A battery module holds 16 upright cells in two rows of eight, and each 8 mm gap along the rows needs one insulating part that spans both rows, keeps the cells from moving outward and lets air pass from the outer sides to a duct between the rows. From the module's middle and the cells' underside, the cells are 173.9 mm wide, 204.6 mm high and centred 93.5 mm to each side, so the duct is 13.1 mm wide and must stay open lengthwise; steel straps 366 mm apart pass outside and press each row with 3 kN, or 10 kN once the cells have aged. A cover 2.5 mm thick, its underside 13 mm above the cells, has to be held down at slots 4.2 mm wide, 120 mm to each side; yearly need 67,200.

Air, pressure and insulation share one 8 mm gap. A 2 mm web parts the cells, and level ribs on both faces leave 3 mm slits that lead air to the duct. At 67,200 a year this is a moulding, in flame-retardant PC-ABS. Web, ribs, lips and hooks all release along the thickness, so the mould needs no slides.

Thirteen ribs a cell, 16 mm apart, carry the pressure. At their 1.2 mm tips, 10 kN gives 10,000 / (13 x 168 x 1.2) = 3.8 MPa.

Three windows, 13.1 x 58 mm, keep the duct open. The web above, below and between them joins both halves.

Lips at the outer edges reach 7 mm over the cells' sides and stop them moving outward. The width of 365.5 mm stays inside the straps.

Two hooks snap through the cover's slots. Each has a radius of 1 mm at both sides of its root and bends 0.8 mm over the 15 mm above, a strain of 1.5 x 3 x 0.8 / 15² = 1.6%. That sum leaves out the notch at the root: a nearly sharp corner, of 0.15 mm radius, would raise the strain there about 2.5 times, and the hook may crack. The radius of 1 mm holds the rise to about 1.3 times, or 2.1%.

The part in FreeCAD (millimetres):

```python
"""Cell spacer. Its ribs leave level air passages, 3 wide, from the sides of the case to the duct between the rows. Lips hold the cells' corners, hooks the cover.
With end = True its +y side is flat: that variant closes each end of the rows, where a foam pad presses on it."""

import math

import FreeCAD as App
import Part
from FreeCAD import Vector


def grid(us, vs):
    return [(u, v) for u in us for v in vs]


def pair(apart, middle=0):
    return (middle - apart / 2, middle + apart / 2)


def row(count, pitch, middle=0):
    return [middle + (k - (count - 1) / 2) * pitch for k in range(count)]


def span(ends):
    return ends[1] - ends[0]


ROOT_R = 0.6  # at the roots of moulded ribs and walls
CELL_L = 173.9
CELL_H = 204.6
CELL_X = pair(187)
SPACER_T = 8
SPACER_WEB = 2
STACK_W = 365.5
DRAFT = 1
SPACER_H, SPACER_RIB, SPACER_RIBS = 204, 1.4, row(13, 16)
LIP_H, LIP_REACH, HOOK_X, HOOK_W, BARB = 30, 10, 122, 3, 0.9
HOOK_R = 1  # at both sides of each hook's root, where it bends
CANOPY_T = 2.5
CANOPY_H = 13


def rectangle(x, y, z, width, height):
    """A rectangular wire in the plane at y, centred on (x, z)."""
    (x0, x1), (z0, z1) = pair(width, x), pair(height, z)
    return Part.makePolygon([Vector(x0, y, z0), Vector(x1, y, z0), Vector(x1, y, z1), Vector(x0, y, z1), Vector(x0, y, z0)])


def drafted(x, z, width, height, reach, draft):
    """A block that rises from the web's face toward -y and narrows by the draft on each side."""
    y = -SPACER_WEB / 2
    inset = 2 * reach * math.tan(math.radians(draft))
    return Part.makeLoft([rectangle(x, y, z, width, height),
                          rectangle(x, y - reach, z, width - inset, height - inset)], True, True)


def roots(part, y):
    """The hollow corners where ribs and walls rise from a web's face, which lies at y and looks toward -y."""
    rising = [edge for face in part.Faces if face.CenterOfMass.y < y - 0.01 for edge in face.Edges]
    return [edge for face in part.Faces if abs(face.CenterOfMass.y - y) < 0.01
            for edge in face.Edges if any(edge.isSame(other) for other in rising)]


end = False

duct, catch = span(CELL_X) - CELL_L, CELL_H + CANOPY_H + CANOPY_T

# Half the web's thickness, with the hooks
half = [(STACK_W / 2, 0), (STACK_W / 2, SPACER_H), (HOOK_X, SPACER_H), (HOOK_X, catch), (HOOK_X + BARB, catch), (HOOK_X + BARB, catch + 0.8),
        (HOOK_X - 1, catch + 3.5), (HOOK_X - HOOK_W, catch + 3.5), (HOOK_X - HOOK_W, SPACER_H)]
outline = half + [(-x, z) for x, z in reversed(half)]
web = Part.Face(Part.makePolygon([Vector(x, 0, z) for x, z in outline + outline[:1]])).extrude(Vector(0, -SPACER_WEB / 2, 0))
hook_roots = [edge for edge in web.Edges if edge.BoundBox.YLength > SPACER_WEB / 4
              and abs(edge.CenterOfMass.z - SPACER_H) < 0.01 and abs(edge.CenterOfMass.x) < HOOK_X + 1]
web = web.makeFillet(HOOK_R, hook_roots)

# Ribs
ribs = [drafted(x, z, CELL_L - 6, SPACER_RIB, (SPACER_T - SPACER_WEB) / 2, 2 * DRAFT)
        for x, z in grid(CELL_X, [SPACER_H / 2 + z for z in SPACER_RIBS])]
side = web.fuse(ribs)
side = side.makeFillet(ROOT_R, roots(side, -SPACER_WEB / 2))

# Lips
lips = [drafted(x, z, SPACER_WEB, LIP_H, LIP_REACH, DRAFT)
        for x, z in grid(pair(STACK_W - SPACER_WEB), pair(SPACER_H - LIP_H, SPACER_H / 2))]
side = side.fuse(lips)

back = web if end else side
spacer = side.fuse(back.mirror(Vector(0, 0, 0), Vector(0, 1, 0))).removeSplitter()

# Windows of the duct
windows = []
for z in row(3, 64, SPACER_H / 2):
    window = Part.makeBox(duct, SPACER_T, 58, Vector(-duct / 2, -SPACER_T / 2, z - 58 / 2))
    windows.append(window.makeFillet(2, [e for e in window.Edges if e.BoundBox.YLength > SPACER_T / 2]))
spacer = spacer.cut(windows)

result = spacer
Part.show(result)
```
